- Wanted: a toy fire truck's water cannon, as decoration that a child can aim all round. It must stay where it is aimed and squirts nothing.
- Datum: the top face of the turret that it stands on, and the turret's axis.
- Turret: a stub rises 10 mm from that face, 10.2 mm across at its foot and 10.0 mm at its top. It has twelve V-shaped flutes, 0.3 mm deep, with flanks at 35° to the stub's surface.
- A hand screw with a 12 mm flange seats on the stub's top.
- A bracket beside the turret, 0.1 mm below the datum face, reaches 11 mm from the axis. The lid round it has ribs up to 1.8 mm below that face. Tank rails beyond x = ±14 end 3 mm below it.
- Loads: 110 N down when a child leans on it, and a 67 N pull upward.
- A child pushes it on at any angle. 100,000 a year.

The flutes ask for a click. Two pawls in the hub, 4.8 mm wide and 1.1 mm thick, hang beside the bore with slits round them. Their noses fit the flutes with 0.15 mm of preload and hold the cannon every 30°. The noses are ramped underneath, so they ride onto the stub at any angle.

The hub is 9.7 mm high on a 10 mm stub. The screw's flange therefore can't clamp it, yet overlaps it by 0.6 mm round most of the bore, less beside the pawls: about 20 mm², or 3 MPa at 67 N.

Round this sit a pump body, twin nozzles and two hose drums on arms. The drums are 9 mm across and come 0.5 mm below the datum face, 1.3 mm clear of the lid's ribs through the full turn.

The larger bodies are hollow from below, with walls near 1.4 mm, but 2.25 mm at the drums' rims. The parting runs through the middle of drums and nozzles, so this busy shape needs just two plates. It is white ABS, stiff enough for the pawls.

The model, in build123d:

```python
"""Cannon. Twin nozzles on a pump body with two hose drums; hollow underneath, with a hub that clicks round on the lid's stub. It squirts nothing.

The origin is on the turret's axis, 4 mm above the turret's top face; z points up and the nozzles point toward +y.
TURRET_TOP, CANNON_SEAT and CANNON_Z are heights over the lid's hinge, which lies 6 mm below that face."""

import math
from build123d import *

WALL = 1.4
DRAFT, CORE_DRAFT = 1, 0.6  # on walls; on pins, bores and ribs
LAP = 1  # how far a feature reaches into the one that it grows from
FAR = 70  # reach of a cut that goes right through
PLAY, SLIT = 0.3, 1.2  # of loose fits; beside springs
STUB_D = 10
HUB_BORE = 10.4
TURRET_TOP = 6
CANNON_SEAT = 16
FLUTE_DEPTH = 0.3
FLUTE_FLANK = 35
CANNON_Z = 10
DRUM_Y, DRUM_R, DRUM_IN, DRUM_OUT, DRUM_CAP_R, DRUM_CAP_OUT = -14.5, 4.5, 10, 14.2, 3.6, 14.8
ARM_IN, ARM_OUT, ARM_RISE = 9, 11.3, 3.2  # arms and a web carry the drums and the crossbar
CROSSBAR_Y, CROSSBAR_D, CROSSBAR_RING_D, CROSSBAR_RING_W, CROSSBAR_RING_PITCH = -16, 3.4, 4.2, 1.5, 5.5
PUMP_HALF, PUMP_REAR, PUMP_FRONT, PUMP_RISE, PUMP_CORNER = 10.5, -12, 8, 3.5, 2.5
VALVE_Y, VALVE_R, VALVE_OUT, COCK_Y, COCK_R = -1.5, 3.2, 12.5, -9.5, 1.4
PAD_REAR, PAD_FRONT, PAD_OUT = -7.5, -3.5, 11.6
NOZZLE_X, NOZZLE_R, NOZZLE_NECK = 5.5, 3.2, 12.5
NOZZLE_END, NOZZLE_TIP_R = 20, 2
PAWL_HALF, PAWL_IN, PAWL_T, PAWL_ROOT, PAWL_NOSE_TOP = 2.4, 5.3, 1.1, 4.3, -2.6  # two pawls of the hub click in the lid's flutes
PAWL_PRELOAD = 0.15


def tan(degrees):
    return math.tan(math.radians(degrees))


def both(shape):
    """A feature of the right side and its twin on the left."""
    return [shape, shape.mirror(Plane.YZ)]


def outline(corners, plane=Plane.XY, inset=0):
    """A sketch through corners (u, v) or (u, v, radius)."""
    with BuildSketch(plane) as sketch:
        Polygon(*[corner[:2] for corner in corners], align=None)
        for u, v, *radius in corners:
            if radius:
                fillet(sketch.vertices().sort_by_distance((u, v, 0))[0], radius[0])
        if inset:
            offset(amount=-inset, kind=Kind.INTERSECTION)
    return sketch.sketch


def across(corners, x0, x1, inset=0):
    """A side profile (y, z), extruded from x0 to x1."""
    with BuildPart() as prism:
        extrude(outline(corners, Plane.YZ.offset(x0), inset), x1 - x0, dir=(1, 0, 0))
    return prism.part


def along(corners, y0, y1):
    """A cross section (x, z), extruded from y0 to y1."""
    with BuildPart() as prism:
        extrude(outline(corners, Plane.XZ.offset(-y0)), y1 - y0, dir=(0, 1, 0))
    return prism.part


def turned(corners):
    """A profile (radius, z), revolved about z."""
    with BuildPart() as solid:
        revolve(outline(corners, Plane.XZ), Axis.Z)
    return solid.part


def flanked(corners, x0, x1, z, lean=DRAFT, edge=0, inset=0):
    """A side profile between flanks that pass x0 and x1 at height z and lean together upward, with their edges rounded."""
    reach = LAP + max(-inset, 0)
    low, high = min(c[1] for c in corners) - reach, max(c[1] for c in corners) + reach
    x0, x1, below, above = x0 + inset, x1 - inset, (z - low) * tan(lean), (high - z) * tan(lean)
    with BuildPart() as solid:
        add(across(corners, x0 - 5, x1 + 5, inset))
        add(along([(x0 - below, low), (x1 + below, low), (x1 - above, high), (x0 + above, high)], -3 * FAR, 3 * FAR), mode=Mode.INTERSECT)
        if edge > inset:
            flanks = solid.faces().sort_by(Axis.X)
            base = solid.faces().sort_by(Axis.Z)[0 if lean > 0 else -1].edges()
            fillet([e for e in flanks[0].edges() + flanks[-1].edges() if e not in base], edge - inset)
    return solid.part


def block(x0, x1, y0, y1, z0, z1, corner=0, edge=0, draft=DRAFT, inset=0):
    """A block that stands on its outline at z0 and tapers toward z1; corner is one radius or (rear, front), edge rounds the end at z1."""
    upward = z1 > z0
    rear, front = [[r - inset] if r > inset + 0.3 else [] for r in (corner if isinstance(corner, tuple) else (corner, corner))]
    x0, x1, y0, y1 = x0 + inset, x1 - inset, y0 + inset, y1 - inset
    with BuildPart() as solid:
        plan = outline([(x0, y0, *rear), (x1, y0, *rear), (x1, y1, *front), (x0, y1, *front)], Plane.XY.offset(z0))
        extrude(plan if upward else -plan.face(), abs(z1 - z0) - inset, taper=draft)
        if edge > inset:
            fillet(solid.faces().sort_by(Axis.Z)[-1 if upward else 0].edges(), edge - inset)
    return solid.part


def facing(at, way):
    """The place of a round piece whose z axis points that way."""
    return Plane(at, z_dir=way).location


def rod(start, end, d, draft=0, lead_in=0):
    """A round pin or hole, d across at its start."""
    way = Vector(end) - Vector(start)
    tip = d / 2 - way.length * tan(draft)
    nose = [(tip, way.length - lead_in), (tip - lead_in, way.length)] if lead_in else [(tip, way.length)]
    return turned([(0, 0), (d / 2, 0), *nose, (0, way.length)]).moved(facing(start, way))


def arch(y, z, r, foot, flat=0.3):
    """A side profile with a round head about (y, z) and flanks that spread down to foot."""
    spread, narrow = (z - foot) * tan(DRAFT), r * tan(DRAFT)
    return [(y - r - spread, foot), (y + r + spread, foot), (y + r - narrow, z + r, r - flat), (y - r + narrow, z + r, r - flat)]


def stub_r(z):
    """The radius of the lid's stub at a height over its hinge."""
    return STUB_D / 2 + (CANNON_SEAT - z) * tan(CORE_DRAFT)


def lobe(y, r, x0, x1):
    """A round lobe across the cannon, with slightly coned ends."""
    return turned([(0, x0), (r, x0 + 0.2, 0.5), (r, x1 - 0.3, 0.7), (0, x1)]).moved(Plane.YZ.location).moved(Location((0, y, 0)))


def cannon_room():
    """The hollows of pump, drums, valves and nozzles, all open toward the lid."""
    below, valve, nozzle = -DRUM_R - LAP, VALVE_R - WALL, NOZZLE_R - WALL - 0.2
    with BuildPart() as room:
        add(block(-PUMP_HALF, PUMP_HALF, PUMP_REAR, PUMP_FRONT, below, PUMP_RISE, PUMP_CORNER, inset=WALL))
        add(both(flanked(arch(DRUM_Y, 0, DRUM_R / 2, below), DRUM_IN + WALL, DRUM_OUT - WALL, 0, 2)))
        add(both(block(PUMP_HALF - 3, VALVE_OUT - WALL, VALVE_Y - valve, VALVE_Y + valve, below, valve - 0.3, draft=2)))
        add(both(block(NOZZLE_X - nozzle, NOZZLE_X + nozzle, PUMP_FRONT + 0.2, NOZZLE_NECK - WALL, below, nozzle, draft=2)))
    return room.part


def cannon_bore():
    """The hub's bore, widened to the flat faces of the pawls."""
    foot, top = TURRET_TOP - CANNON_Z, CANNON_SEAT - CANNON_Z
    return rod((0, 0, foot), (0, 0, top), HUB_BORE + 0.1, -CORE_DRAFT) + block(-PAWL_IN, PAWL_IN, -PAWL_HALF, PAWL_HALF, foot + PLAY, top, draft=-CORE_DRAFT)


def pawl_room():
    """A pawl hangs in it, with slits beside and behind."""
    half = PAWL_HALF + SLIT + 0.1
    return block(PAWL_HALF, PAWL_IN + PAWL_T + SLIT + 0.2, -half, half, TURRET_TOP - CANNON_Z - 0.1, PAWL_ROOT, draft=CORE_DRAFT)


def pawl_nose():
    """It fits a flute, and is ramped underneath to ride onto the stub."""
    foot, tip, root = TURRET_TOP - CANNON_Z + PLAY, stub_r(TURRET_TOP + 1) - FLUTE_DEPTH - PAWL_PRELOAD, PAWL_IN + 0.2
    half = (root - tip) / tan(FLUTE_FLANK)
    with BuildPart() as nose:
        extrude(outline([(tip, 0, 0.3), (root, -half), (root, half)], Plane.XY.offset(foot)), PAWL_NOSE_TOP - foot, dir=(0, 0, 1))
        split(bisect_by=Plane((tip + 0.5, 0, foot), z_dir=(1, 0, 1)), keep=Keep.TOP)
    return nose.part


foot, top, hub = TURRET_TOP - CANNON_Z, CANNON_SEAT - PLAY - CANNON_Z, HUB_BORE / 2 + WALL
saddle_x, saddle_y = PAWL_IN + PAWL_T + SLIT + WALL + 0.2, PAWL_HALF + SLIT + WALL + 0.1
nozzle = turned([(0, PUMP_FRONT - LAP), (NOZZLE_R, PUMP_FRONT - LAP), (NOZZLE_R, NOZZLE_NECK, 1.5), (NOZZLE_TIP_R - 0.2, NOZZLE_NECK + 1), (NOZZLE_TIP_R - 0.5, NOZZLE_END - 2.6),
                 (NOZZLE_TIP_R, NOZZLE_END - 2.3), (NOZZLE_TIP_R, NOZZLE_END - 0.2, 0.5), (0, NOZZLE_END)])
bar = lambda x: (x, CROSSBAR_Y, 0)
with BuildPart() as cannon:
    add(block(-PUMP_HALF, PUMP_HALF, PUMP_REAR, PUMP_FRONT, 0, PUMP_RISE, PUMP_CORNER, 1.2))
    add(block(-PUMP_HALF, PUMP_HALF, PUMP_REAR, PUMP_FRONT, 0, -PUMP_RISE, PUMP_CORNER))
    for end in (ARM_RISE, -ARM_RISE):
        add(both(block(ARM_IN, ARM_OUT, DRUM_Y, PAD_REAR + LAP, 0, end)))
    add(block(-DRUM_IN, DRUM_IN, CROSSBAR_Y, PUMP_REAR + LAP, 0, WALL))
    add(both(block(PUMP_HALF - LAP, PAD_OUT, PAD_REAR, PAD_FRONT, 0, -PUMP_RISE)))
    add(both(lobe(DRUM_Y, DRUM_R, DRUM_IN, DRUM_OUT)))
    add(both(lobe(DRUM_Y, DRUM_CAP_R, DRUM_IN + LAP, DRUM_CAP_OUT)))
    add(both(lobe(VALVE_Y, VALVE_R, PUMP_HALF - WALL, VALVE_OUT)))
    add(both(lobe(COCK_Y, COCK_R, PUMP_HALF - LAP, VALVE_OUT)))
    add(rod(bar(-DRUM_IN - LAP), bar(DRUM_IN + LAP), CROSSBAR_D))
    with GridLocations(CROSSBAR_RING_PITCH, 0, 3, 1):
        add(rod(bar(-CROSSBAR_RING_W / 2), bar(CROSSBAR_RING_W / 2), CROSSBAR_RING_D))
    add(both(nozzle.rotate(Axis.X, -90).moved(Location((NOZZLE_X, 0, 0)))))
    add(cannon_room(), mode=Mode.SUBTRACT)
    add(turned([(0, foot), (hub - 0.1, foot), (hub + 0.05, PUMP_RISE - LAP), (hub - 0.05, top), (0, top)]))
    add(block(-hub / 2, hub / 2, hub - WALL, PUMP_FRONT - LAP, -PUMP_RISE, PUMP_RISE - LAP, draft=-CORE_DRAFT))  # joins the hub to the front wall
    add(block(-saddle_x, saddle_x, -saddle_y, saddle_y, PUMP_RISE - LAP, top, 1.5, 0.5))  # the pawls' root
    add(both(pawl_room()), mode=Mode.SUBTRACT)
    add(both(block(PAWL_IN - 0.2, PAWL_IN + PAWL_T, -PAWL_HALF, PAWL_HALF, foot + PLAY, PAWL_ROOT, draft=-CORE_DRAFT)))
    add(cannon_bore(), mode=Mode.SUBTRACT)
    add(both(pawl_nose()))

result = cannon.part
```
